Under the tail of a robot's deck hangs a fixed ultrasonic transducer that looks straight back, and this part holds it there. The transducer is 18 mm in diameter, 12 mm long and weighs 3 g, with two pins 10 mm apart at its inner end that must stay open for soldered leads; its axis runs level, 14.5 mm below the deck's flat underside. The robot works indoors at walking pace or less, and a single part is made each year.

A 3 g transducer needs little more than a ring and a foot. I print both as one piece in ABS, standing on end, so the bore is round and every wall rises straight without supports.

The bore is 18.3 mm, which leaves 0.3 mm for glue, and the ring's wall is 1.6 mm. The ring is as long as the transducer, 12 mm, and open at both ends: sound leaves at one, and the pins and their leads at the other.

A saddle 10 mm wide rises from the ring to the deck and sets the axis at 14.5 mm. Its flat top gives 10 x 12 = 120 mm² for glue. That is ample for this weight, so the deck needs no screw holes here.

The part in FreeCAD (millimetres):

```python
"""Rear shell. Hangs under the deck by its saddle.

The origin is on the bore's axis at the inner end; z runs along the bore to the rear and y is up.
The deck's underside lies at y = 14.5. DECK_TOP and the last figure of REAR_SONAR_AT are heights above the floor.
"""

import FreeCAD as App
import Part
from FreeCAD import Vector

PLY = 3
DECK_TOP = 106
DECK_Z = DECK_TOP - PLY
REAR_SONAR_AT = (-109, -47.5, 88.5)
REAR_SONAR_D = 18
REAR_SONAR_L = 12
REAR_SHELL_D = 21.5
REAR_SADDLE = 10
SONAR_PLAY = 0.3

shell = Part.makeCylinder(REAR_SHELL_D / 2, REAR_SONAR_L)
saddle = Part.makeBox(REAR_SADDLE, DECK_Z - REAR_SONAR_AT[2], REAR_SONAR_L, Vector(-REAR_SADDLE / 2, 0, 0))
bore = Part.makeCylinder((REAR_SONAR_D + SONAR_PLAY) / 2, REAR_SONAR_L)

result = shell.fuse(saddle).cut(bore).removeSplitter()
Part.show(result)
```
